Design the lid for the left side of a robot's shoulder, where cables pass to the arm. With x forward from the waist axis, y left and z up from the bench, it seats on a casting's rim at y = 99. The rim follows an arc of 66 mm radius about x 95, z 270, one of 174 mm about x 8, z 335 below, and a hollow of 76 mm about x -45, z 308.5 above. A rear hood takes over at x = -7. M3 threads lie at x, z = 148, 300; 19, 257; and 62, 175. The cables bulge out to y = 111. The lid also shows a flat rating label, 24 x 38 mm, centred at x 11, z 203. Hands will touch it, and it comes off for service. Volume: 1000 a year.

The cables need 12 mm of depth beyond the rim, so a flat plate won't do. The lid is a dome whose outside stands at y = 116. With a 2.5 mm wall its inside is at 113.5, which clears the cables by 2.5 mm.

PC-ABS, injection moulded and painted, gives the rounded form in one shot. The edge round the dome has a 16.5 mm radius, nearly its whole depth, so the dome's outline has no sharp corner for the hand. The screw wells cut through this round edge, though, and would leave edges of about 30° at their mouths, and the label's pad would have a square rim, so both are rounded to a 0.5 mm radius. It parts at the rim, and the rear edge leans by 0.8° for draft, about 1 mm from the hood.

Each M3 screw has a boss down to the rim, with a 3 mm floor under the head and a well above it, so the heads lie below the surface, by about 0.6 mm at the lowest side of a rounded mouth. The label gets a pad 26 x 40 mm, raised by 2 mm, of which 24.7 x 38.7 mm stays flat inside the rounded rim. It is hollowed behind, so the wall stays 2.5 mm thick under the label and doesn't sink; round the pad's foot it thins to about 1.7 mm.

The part in build123d (millimetres):

```python
"""Shoulder cover left."""

import math
from functools import cache
from build123d import *

def polar(radius, angle, centre=(0, 0)):
    return centre[0] + radius * math.cos(math.radians(angle)), centre[1] + radius * math.sin(math.radians(angle))


def on_y(y, spots):
    return [(x, y, z) for x, z in spots]


LEFT = (0, 1, 0)
CLEAR = {2.5: 2.9, 3: 3.4, 4: 4.5, 5: 5.5, 6: 6.6}
DRAFT = math.tan(math.radians(1.1))
MOULD_DRAFT = 0.8
COVER_WALL = 2.5
PAD_H, PAD_DRAFT = 2, 5  # the label pad's height, and the lean of its sides in degrees
SHOULDER_OFFSET, SHOULDER_HEIGHT = 95, 270
J2_AT = (SHOULDER_OFFSET, SHOULDER_HEIGHT)
SHOULDER_SIDE = [(8, 335, 176), (*J2_AT, 68), (-45, 308.5, -74), (-130, 209, 20), (-130, 180.5, 20)]
SHOULDER_SEAM = 99
SHOULDER_HALF = 116
DOME_R = 16.5
TOUCH_R = 0.5  # on the label pad's rim and the mouths of the screw wells, for the hand
HOOD_SEAM = -6
HOOD_LENGTH = 91
PLATE_PAD = ((11, 203), 26, 40, 2)  # the rating plate's pad on the left cover
SHOULDER_COVER_SCREWS = [polar(61, 30, J2_AT), (19, 257), (62, 175)]


def outline(circles, inset=0):
    """The face inside a ring of circles and their tangents, anticlockwise."""
    discs = [(Vector(x, y), r - inset) for x, y, r in circles]
    runs, edges = [], []
    for (a, ra), (b, rb) in zip(discs, discs[1:] + discs[:1]):
        way = (b - a).normalized().rotate(Axis.Z, math.degrees(math.asin((ra - rb) / (b - a).length)))
        out = Vector(way.Y, -way.X)
        runs.append((a + out * ra, b + out * rb, way))
    for (start, end, way), (following, _, _) in zip(runs, runs[1:] + runs[:1]):
        edges.append(Edge.make_line(start, end))
        if (following - end).length > 1e-6:
            edges.append(Edge.make_tangent_arc(end, way, following))
    return Face(Wire(edges))


def rounded(centre, width, height, radius, angle=0):
    """The circles of a rectangle with round corners."""
    u, v = width / 2 - radius, height / 2 - radius
    return [(*polar(b, angle + 90, polar(a, angle, centre)), radius) for a, b in ((-u, -v), (u, -v), (u, v), (-u, v))]


def side(y):
    return Plane.XZ.offset(-y)


def prism(circles, y0, y1, inset=0):
    return Solid.extrude(side(y0) * outline(circles, inset), (0, y1 - y0, 0))


def moulded_pin(foot, way, d, length=40):
    return Solid.make_cone(d / 2, d / 2 + length * math.tan(math.radians(MOULD_DRAFT)), length, Plane(foot, z_dir=way))


def screw_well(foot, way, screw):
    """The hole through the floor of a moulded boss, and the well above it."""
    return [moulded_pin(foot, way, CLEAR[screw], 3), moulded_pin(Vector(foot) + Vector(way) * 3, way, 1.7 * screw + 1)]


def remove(solids):
    add(solids, mode=Mode.SUBTRACT)


@cache
def shoulder_dome(inset=0):
    """The shoulder over its covers: the side outline, elliptic behind in plan, with round edges."""
    half = SHOULDER_HALF - inset
    with BuildPart() as part:
        add(prism(SHOULDER_SIDE, -130, 130, SHOULDER_SEAM * DRAFT + inset))
        with BuildSketch(Plane.XY.offset(100)):
            with BuildLine():
                EllipticalCenterArc((HOOD_SEAM, 0), HOOD_LENGTH - inset, half, 90, arc_size=180)
                Polyline((HOOD_SEAM, -half), (200, -half), (200, half), (HOOD_SEAM, half))
            make_face()
        extrude(amount=300, mode=Mode.INTERSECT)
        fillet(part.edges().filter_by(Axis.Y, reverse=True).filter_by(Axis.Z, reverse=True), DOME_R - inset)
    return part.part


def cover_wells(seam, screws, size):
    return [pin for at in on_y(seam, screws) for pin in screw_well(at, LEFT, size)]


def side_cover(outer, inner, seam, screws, size):
    """The moulded shell that lies beyond y = seam, with a boss and a well for each screw."""
    with BuildPart() as room:
        add(inner)
        remove([moulded_pin(at, LEFT, 2 * size + 3.5) for at in on_y(seam - 1, screws)])
    with BuildPart() as part:
        add(outer)
        remove(room.part)
        split(bisect_by=Plane((0, seam, 0), z_dir=LEFT))
        remove(cover_wells(seam, screws, size))
    return part.part


def raised_pad(pad, half, inset=0):
    """It stands on a cover's flat at y = half; inset by the wall, it is the hollow behind it."""
    base = half - inset
    return Solid.make_loft([(side(base + rise) * outline(rounded(*pad), 0.6 * inset + rise * math.tan(math.radians(PAD_DRAFT)))).outer_wire() for rise in (0, PAD_H)], ruled=True)


def well_mouths(part, seam, screws):
    """The edges at which the screw wells break out through the dome."""
    return [e for e in part.edges() if any(all((e @ t).Y > seam + 4 and math.dist(((e @ t).X, (e @ t).Z), at) < 4 for t in (0, 0.5, 1)) for at in screws)]


def shoulder_cover():
    with BuildPart() as part:
        add(side_cover(shoulder_dome(), shoulder_dome(COVER_WALL), SHOULDER_SEAM, SHOULDER_COVER_SCREWS, 3))
        split(bisect_by=Plane((HOOD_SEAM + 0.1, SHOULDER_HALF, 0), z_dir=(*polar(1, MOULD_DRAFT), 0)))
    return part.part


cover = shoulder_cover()
pad = PLATE_PAD
half = SHOULDER_HALF

with BuildPart() as part:
    add([cover, raised_pad(pad, half)])
    remove(raised_pad(pad, half, COVER_WALL))
    fillet(part.edges().group_by(Axis.Y)[-1], TOUCH_R)  # the pad's rim
    fillet(well_mouths(part, SHOULDER_SEAM, SHOULDER_COVER_SCREWS), TOUCH_R)

result = part.part
```
